The shaft of a servo motor: 4000 rpm, 26 N m at peak, and a belt that pulls 1200 N sideways at x = -33. All positions are in mm behind the motor's flange face, x = 0.

- Pulley: standard shaft end 19 k6, x = -40 to 0, key 6 x 6 x 32, M6 thread in the end.
- Rubber seal for a 20 mm shaft: x = 1.5 to 8.5.
- Front bearing 20 x 47 x 14: x = 13 to 27. It locates the shaft both ways.
- Rotor core, bore 26, pressed on from the rear: x = 78 to 216. Between x = 82 and 212 it consists of four equal sleeves, each to be keyed with 4 mm keys.
- Rear bearing 17 x 40 x 12: x = 240 to 252, floating in its housing.
- Tachometer hub, bore 12, 4 mm key: x = 261 to 292.
- Encoder coupling, bore 6: x = 299 to 307.

We make 3,000 a year.

Bending by the belt decides the front end. At the rear edge of a circlip groove 19 mm in diameter, 1200 N x 46 mm gives 55 N m, or 82 MPa before the notch effect. C45 carries that, though fatigue at the groove should be tested. It can also be hardened locally where the seal runs.

The shaft is turned from bar, and the seats are ground between centres. No wheel can grind a sharp inner corner at a shoulder, and the one at x = 27 bears 78 MPa of bending too. That corner therefore has a radius of 0.6 mm, which clears the bearing's 1 mm chamfer, and those at x = 78, 240 and 261 have 0.3 mm, which clears chamfers from 0.5 mm up on core, bearing and hub.

- The front bearing sits between a 25 mm shoulder at x = 27 and the circlip in front of it.
- A 30 mm collar, 4 long, stops the rotor core at x = 78. Behind it every step gets smaller, so core, bearing, hub and coupling all slide on from the rear.
- Three 40 mm keyways under the core reach all four sleeves.
- All five keyways face the same way, so they are milled in one setting and line up rotor and tachometer.
- Chamfers lead each part onto its seat.

The part in build123d (millimetres):

```python
"""Shaft, built along z: the brief's x is z here, with z = 0 at the motor's flange face and +z toward the rear."""

import math
from build123d import *

LEAD = 0.5  # lead-in chamfers
FRONT_CORNER_R, REAR_CORNER_R = 0.6, 0.3  # inner corners before and behind the collar; they clear the chamfers of the parts seated there
PITCH = {2: 0.4, 2.5: 0.45, 3: 0.5, 4: 0.7, 5: 0.8, 6: 1, 8: 1.25, 12: 1.75}
FRONT_BEARING, FRONT_BEARING_X = (20, 47, 14, 28.6), 13  # 6204: bore, outside, width, inner ring
KEEPER_X = FRONT_BEARING_X + FRONT_BEARING[2]
SHEET, SHEETS, STACK_X = 0.5, 260, 82
STACK = SHEET * SHEETS
SHAFT_END_D, SHAFT_END_L = 19, 40  # IEC 60072 shaft end, k6
KEY_B = 6
KEY_L = 32
KEY_DEPTH = 3.5
KEY_X = -20
END_THREAD, END_THREAD_L, END_DRILL_L = 6, 18, 21
END_CENTRE_D, STUB_CENTRE_D = 8, 3  # 60 degree centres, DIN 332
K_FIT = 0.01
PRESS_FIT = 0.04
SLIP_FIT = 0.02
CLIP_GROOVE = 19
CLIP_SLOT = 1.3
SHOULDER_D, COLLAR_D, COLLAR_L, CORE_SEAT_D, REAR_SHOULDER_D = 25, 30, 4, 26, 22
SMALL_KEY_B = 4
SMALL_KEY_DEPTH = 2.5
ROTOR_KEY_L, ROTOR_KEY_X = 40, [STACK_X + STACK / 2 + 44 * k for k in (-1, 0, 1)]
RING_T = 4
REAR_BEARING, REAR_BEARING_X = (17, 40, 12, 24.4), 240  # 6203
PASSAGE_D, HUB_SEAT_D, STUB_D, STUB_END = 16, 12, 6, 307
HUB_X = 261
HUB_L = 31
HUB_KEY_L, HUB_KEY_X = 10, HUB_X + 24


def tan(degrees):
    return math.tan(math.radians(degrees))


def section(points, plane=Plane.XZ):
    """A closed outline on an upright plane; a third number rounds that corner."""
    with BuildSketch(plane) as sketch:
        with BuildLine():
            Polyline(*[p[:2] for p in points], close=True)
        make_face()
        for p in points:
            if len(p) > 2:
                fillet(sketch.vertices().sort_by_distance((p[0], p[1], 0))[0], p[2])
    return sketch.sketch


def bore_holes(plane, points, d, depth, point=None):
    """Holes into the part being built, down from the plane; point is the drill's angle in a blind hole."""
    tip = d / 2 / tan(point / 2) if point else 0
    for p in points:
        at = Plane(plane.from_local_coords((*p, 0)), x_dir=plane.x_dir, z_dir=plane.z_dir)
        side = Plane(at.origin, x_dir=at.x_dir, z_dir=-at.y_dir)
        revolve(section([(0, 0), (d / 2, 0), (d / 2, -depth), (0, -depth - tip)], side), Axis(at.origin, at.z_dir), mode=Mode.SUBTRACT)


def tapped_holes(plane, points, d, thread, drilled):
    bore_holes(plane, points, d, thread)
    bore_holes(plane, points, d - PITCH[d], drilled, 140)


def facing_front(z):
    """The plane at z seen from the front; y stays up, so x is reversed."""
    return Plane(origin=(0, 0, z), x_dir=(-1, 0, 0), z_dir=(0, 0, -1))


COLLAR_X = STACK_X - RING_T
SHAFT_STEPS = [  # diameter, from x, to x
    (SHAFT_END_D + K_FIT, -SHAFT_END_L, 0), (FRONT_BEARING[0] + K_FIT, 0, KEEPER_X), (SHOULDER_D, KEEPER_X, COLLAR_X - COLLAR_L), (COLLAR_D, COLLAR_X - COLLAR_L, COLLAR_X),
    (CORE_SEAT_D + PRESS_FIT, COLLAR_X, STACK_X + STACK + RING_T + 1), (REAR_SHOULDER_D, STACK_X + STACK + RING_T + 1, REAR_BEARING_X),
    (REAR_BEARING[0] + K_FIT, REAR_BEARING_X, REAR_BEARING_X + REAR_BEARING[2] + 1), (PASSAGE_D, REAR_BEARING_X + REAR_BEARING[2] + 1, HUB_X),
    (HUB_SEAT_D - SLIP_FIT, HUB_X, HUB_X + HUB_L + 1), (STUB_D - SLIP_FIT, HUB_X + HUB_L + 1, STUB_END)]
KEYWAYS = [  # middle x, floor from the axis, length, width; all face +y
    (KEY_X, SHAFT_END_D / 2 - KEY_DEPTH, KEY_L, KEY_B), *[(x, CORE_SEAT_D / 2 - SMALL_KEY_DEPTH, ROTOR_KEY_L, SMALL_KEY_B) for x in ROTOR_KEY_X],
    (HUB_KEY_X, HUB_SEAT_D / 2 - SMALL_KEY_DEPTH, HUB_KEY_L, SMALL_KEY_B)]


def shaft_outline():
    """(radius, z) from the drive end to the stub; a third number rounds each inner corner. Every seat starts with a lead-in; a step of half a millimetre is all lead-in."""
    points, radii = [], [0, *[d / 2 for d, _, _ in SHAFT_STEPS], 0]
    for (d, z0, z1), before, after in zip(SHAFT_STEPS, radii, radii[2:]):
        r = d / 2
        points += [(r, z0, REAR_CORNER_R)] if before > r else [(r, z0 + 2 * LEAD)] if r - before < 0.6 else [(r - 0.4, z0), (r, z0 + 0.8)]
        points += [(r, z1, FRONT_CORNER_R)] if after > r else [(r, z1)] if d == COLLAR_D else [(r, z1 - 2 * LEAD)] if r - after < 0.6 else [(r, z1 - 0.8), (r - 0.4, z1)]
    return points


with BuildPart() as shaft:
    revolve(section([(0, END_CENTRE_D / 2 / tan(30) - SHAFT_END_L), (END_CENTRE_D / 2, -SHAFT_END_L), *shaft_outline(),
                     (STUB_CENTRE_D / 2, STUB_END), (0, STUB_END - STUB_CENTRE_D / 2 / tan(30))]), Axis.Z)
    groove = FRONT_BEARING_X - CLIP_SLOT
    revolve(section([(CLIP_GROOVE / 2, groove), (SHOULDER_D, groove), (SHOULDER_D, FRONT_BEARING_X), (CLIP_GROOVE / 2, FRONT_BEARING_X)]), Axis.Z, mode=Mode.SUBTRACT)
    for x, floor, length, width in KEYWAYS:
        with BuildSketch(Plane(origin=(0, floor, x), x_dir=(0, 0, 1), z_dir=(0, 1, 0))):
            SlotOverall(length, width)
        extrude(amount=width, mode=Mode.SUBTRACT)
    tapped_holes(facing_front(-SHAFT_END_L), [(0, 0)], END_THREAD, END_THREAD_L, END_DRILL_L)

result = shaft.part
```
